This piston keeps the oil in an underwater thruster slightly above sea pressure. A spring pushes it from the sea side; a rolling diaphragm lies over its crown and skirt and separates it from the oil. 200 are needed a year.

- Diaphragm: made for a 29 mm piston in a 34 mm bore, 0.5 mm thick. As filled, the top of the crown stands 28 mm above the cap's floor, and the diaphragm's fold reaches down to 11 mm above that floor.
- Spring: 22 mm outside diameter, pressing on the inside of the crown with 20 to 43 N.
- The chamber is 39.5 mm long from the cap's floor to the end of the bore, for piston, diaphragm and travel together.
- The piston must sweep at least 13 ml.
- The skirt must support the diaphragm as it rolls, and no edge may cut it.
- Sea water inside, no lubrication, years without attention.

Length is the main choice. A long skirt supports more of the diaphragm but uses up travel. At 22 mm, 39.5 − 22 − 0.5 = 17 mm of travel remains. The diaphragm works on a mean diameter of 31.5 mm, or 779 mm², so the piston sweeps 13.2 ml, which is enough.

A 20 mm piston would sweep 14.8 ml, but its skirt is too short to support the diaphragm all the way. At the oil end of the travel the crown stands 39 mm above the cap's floor, 11 mm higher than in the brief's filled place, and the fold rises half as far, to 16.5 mm. The diaphragm leaves the skirt 1.25 mm higher, at 17.75 mm, but a 20 mm skirt then ends at 19 mm and its chamfer at 19.5 mm. The last 1.75 mm of the diaphragm would hang free and bend over that edge, which may cut it. At 22 mm the skirt ends at 17 mm and its chamfer at 17.5 mm, so the diaphragm is supported all the way, with 0.25 mm to spare.

The longer piston needs a new filling height. To keep 8 mm below it for warm oil, its crown must stand 30 mm above the cap's floor when filled, 2 mm higher than in the brief, and the fold then reaches down to 12 mm. 9 mm of travel remains above it for oil that cools or is lost. The thruster's designer is asked to change the filling height to 30 mm, and the piston is drawn there.

The cup is turned from acetal rod, which sea water doesn't corrode. Its outside is 29 mm, as the diaphragm asks. The 23 mm bore leaves the spring 0.5 mm all round, so the spring stays centred without rubbing hard, and it leaves a 3 mm skirt. The crown is 2 mm thick, which is ample for 43 N spread round the spring's end.

The crown's edge is rounded to 1.5 mm where the diaphragm bends over it, and the open end has a 0.5 mm chamfer.

The part in build123d (millimetres):

```python
"""Oil piston. Floats between spring and oil, which locks it; drawn as filled, at 20 C.

z points to the oil: the cap's floor is at -11, the end of the bore at 28.5.
"""

from build123d import *

LEAD = 0.5
PISTON_D, PISTON_BORE, PISTON_L, PISTON_CROWN, PISTON_TOP = 29, 23, 22, 2, 19  # long enough to back the diaphragm at the oil end of the travel


def outline(corners, plane=Plane.XY):
    """A closed sketch through corners (u, v) or (u, v, radius)."""
    area = sum(a[0] * b[1] - a[1] * b[0] for a, b in zip(corners, corners[1:] + corners[:1]))
    with BuildSketch(plane) as sketch:
        Polygon(*[c[:2] for c in corners[::1 if area > 0 else -1]], align=None)
        for u, v, radius in (c for c in corners if len(c) > 2):
            fillet(sketch.vertices().sort_by_distance((u, v, 0))[0], radius)
    return sketch.sketch


def section(*corners):
    """Half the section of a round piece, as (radius, z)."""
    return outline(list(corners), Plane.XZ)


r, bore, foot, crown = PISTON_D / 2, PISTON_BORE / 2, PISTON_TOP - PISTON_L, PISTON_TOP - PISTON_CROWN
with BuildPart() as piston:
    revolve(section((bore, foot), (r - LEAD, foot), (r, foot + LEAD), (r, PISTON_TOP, 1.5), (0, PISTON_TOP), (0, crown), (bore, crown)), Axis.Z)

result = piston.part
```
